- Job: seal a lift-off aluminium box to the flat deck of a waste cart that is hosed inside and out with disinfectant.
- Datum: x from the centreline, y forward from the operator's face.
- Box footprint: x ±330, y 202 to 1260, front corners R45. Its foot flanges are 36 wide, but the left one only 16 from y 300 to 920; the rear wall is only a 2 mm edge at y 202 to 204. Round both front corners, too, the box stands on a bare 2 mm edge, flush with the deck's. So do both sides behind their flanges, from y 202 to 228, on an edge 2 to 4 wide.
- Ten steel washers, 20 across and 2 thick, set the gap to the deck: x ±304 at y 300, 600, 900, 1170 (right) and 285, 945, 1060, 1170 (left); x ±200 at y 1234. An M5 screw comes up through each, by a 9 mm hole in the deck, into an open nut on the flange.
- Six rivet tails, 5.8 across: x ±304 at y 680 and 980; x ±80 at y 1234.
- Points of 3.5 mm screws come up 10 inside the edge, 22 in all: x ±320 at y 260 to 1185, every 185; y 1250 at x ±55, ±160 and ±250; and two round each front corner, at 20 and 70 degrees.
- A foam cable block fills x −60 to 102 at the rear wall.
- The box comes off for service. 200 a year.

The washers fix the gap at 2 mm, so I use foam that is 3 mm thick when free. It is squeezed by a third, and the screws cannot crush it further.

Self-adhesive closed-cell EPDM foam, which does not soak up the disinfectant, is laser-cut as one piece and stuck to the deck, so it stays put when the box is lifted. Cutting needs no tool, and the many holes come in the same pass.

The side and front bands are 42 wide: the 36 mm flange plus 6 to spare. The rear band is 12 wide, because only a 2 mm edge presses there. It starts at y 200, so the edge lands 2 mm inside it, and it stops at both sides of the cable block.

Washer holes are 20.5, so the foam locates the washers during assembly. Rivet holes are 6.5 and screw holes 4, which keeps the foam close round each.

The foam alone does not seal at the washers, at the front corners or at the rear ends of the sides. Each washer hole reaches 36.25 in from the edge and the flange ends at 36, so no squeezed foam lies between the screw and the inside of the box. Round the corners and at those rear ends the bare edge lands on the foam's very rim, and the 9 mm holes let the box shift by 2, which can carry a 2 mm edge right off it. So each time the box goes on, both faces of every washer and the threads of their screws are coated with non-setting butyl sealant, and a 6 mm bead of it is laid on the foam along its rim round both front corners, from flange to flange, and along both sides from y 200 to 228. The box is brought flush with the deck while it still hangs clear of the bead, then lowered and screwed down, so that its edge presses into the bead and does not scrape it away. The butyl never hardens, so the box still comes off for service.

The model, in build123d, is of the foam; the sealant is put on by hand and is not drawn:

```python
"""Foot gasket. Foam, drawn free. It is stuck on the deck, z = 0, under the box's side, front and rear walls, and butts against the cable block.
Each time the box is fitted, butyl sealant goes on the washers, on their screws and along the rim where the box has no flange at its sides and front corners; it is not drawn."""

import math
from build123d import *

X, Y, Z = Vector(1, 0, 0), Vector(0, 1, 0), Vector(0, 0, 1)
SIDES = (1, -1)
RIVET_FLOAT = 6.5
WIDTH, LENGTH, CORNER = 660, 1260, 45
HALF = WIDTH / 2
CONSOLE_DEPTH, SEAM = 200, 2
BOX_REAR = CONSOLE_DEPTH + SEAM
SHELL_SCREW_IN = 26
BUMPER_SCREW_IN = 10
BUMPER_HOLE = 4
BOX_SCREW_YS = {1: (300, 600, 900, 1170), -1: (285, 945, 1060, 1170)}  # by side; the left foot flange is only 16 wide from y 300 to 920
BOX_SCREWS = [(s * (HALF - SHELL_SCREW_IN), y) for s in SIDES for y in BOX_SCREW_YS[s]] + [(s * 200, LENGTH - SHELL_SCREW_IN) for s in SIDES]
SKIRT_RIVETS = [(s * (HALF - SHELL_SCREW_IN), y) for s in SIDES for y in (680, 980)] + [(s * 80, LENGTH - SHELL_SCREW_IN) for s in SIDES]  # their tails stand up through the deck
PANEL_GASKET = (3, 2)
FOOT_GASKET, FOOT_SPACER = (42, 12), (10.5, 20, PANEL_GASKET[1])  # its width under the side and front walls, and under the rear wall; the washers that set its squeeze: bore, outside, thickness
BUMPER_SIDE_HOLES, BUMPER_END_HOLES = [185 * k for k in range(-3, 4)], (-250, -160, -55, 55, 160, 250)  # the 3.5 mm screws, from the middle of each side and of each end
BUMPER_CORNER_HOLES = [((CORNER - BUMPER_SCREW_IN) * math.cos(a), (CORNER - BUMPER_SCREW_IN) * math.sin(a)) for a in map(math.radians, (20, 70))]
BUMPER_SCREWS = [(s * (HALF - BUMPER_SCREW_IN), LENGTH / 2 + y) for s in SIDES for y in BUMPER_SIDE_HOLES] + [(x, y) for y in (BUMPER_SCREW_IN, LENGTH - BUMPER_SCREW_IN) for x in BUMPER_END_HOLES]
BUMPER_CORNER_SCREWS = [(s * (HALF - CORNER + u), LENGTH / 2 + e * (LENGTH / 2 - CORNER + v)) for s in SIDES for e in SIDES for u, v in BUMPER_CORNER_HOLES]
ENTRY_XS = (-48, 90)
ENTRY_TAPER = 12
UP = (Align.CENTER, Align.CENTER, Align.MIN)


def at(x=0.0, y=0.0, z=0.0, up=Z, right=None):
    """A place whose own z points along up."""
    return Location(Plane(origin=(x, y, z), z_dir=up, x_dir=right or (Y if abs(Vector(up).X) > 0.9 else X)))


def block(xs, ys, zs, mode=Mode.ADD):
    with Locations((sum(xs) / 2, sum(ys) / 2, sum(zs) / 2)):
        Box(abs(xs[1] - xs[0]), abs(ys[1] - ys[0]), abs(zs[1] - zs[0]), mode=mode)


def rods(places, d, length, way=Z, mode=Mode.ADD):
    """Round bars that start at these places and run along way."""
    with Locations(*[at(*place, up=way) for place in places]):
        Cylinder(d / 2, length, align=UP, mode=mode)


def holes(places, d, depth, way=Z):
    rods(places, d, depth, way, Mode.SUBTRACT)


def outlined(plane, corners, depth, mode=Mode.ADD):
    """An outline of (u, v) or (u, v, radius) corners, drawn out along the plane's normal."""
    extrude(outline_of(plane, corners), amount=depth, dir=plane.z_dir, mode=mode)


def outline_of(plane, corners):
    with BuildSketch(plane) as outline:
        Polygon(*[c[:2] for c in corners], align=None)
        for u, v, radius in (c for c in corners if len(c) == 3):
            fillet(outline.vertices().sort_by_distance((u, v, 0))[0], radius)
    return outline.sketch


BOX_BUMPER_SCREWS = [(x, y) for x, y in BUMPER_SCREWS if y > BOX_REAR]

(side, rear), t = FOOT_GASKET, PANEL_GASKET[0]
ring = lambda inset, y, back, front: [(inset - HALF, y, back), (HALF - inset, y, back), (HALF - inset, LENGTH - inset, front), (inset - HALF, LENGTH - inset, front)]
through = lambda places, d: holes([(x, y, 0) for x, y in places], d, t)
with BuildPart() as gasket:
    outlined(Plane.XY, ring(0, CONSOLE_DEPTH, 1, CORNER), t)
    outlined(Plane.XY, ring(side, CONSOLE_DEPTH + rear, rear, rear), t, Mode.SUBTRACT)
    block((ENTRY_XS[0] - ENTRY_TAPER, ENTRY_XS[1] + ENTRY_TAPER), (CONSOLE_DEPTH, CONSOLE_DEPTH + rear), (0, t), Mode.SUBTRACT)
    through(BOX_SCREWS, FOOT_SPACER[1] + 0.5)
    through(SKIRT_RIVETS, RIVET_FLOAT)
    through(BOX_BUMPER_SCREWS + [(x, y) for x, y in BUMPER_CORNER_SCREWS if y > BOX_REAR], BUMPER_HOLE)

result = gasket.part
```
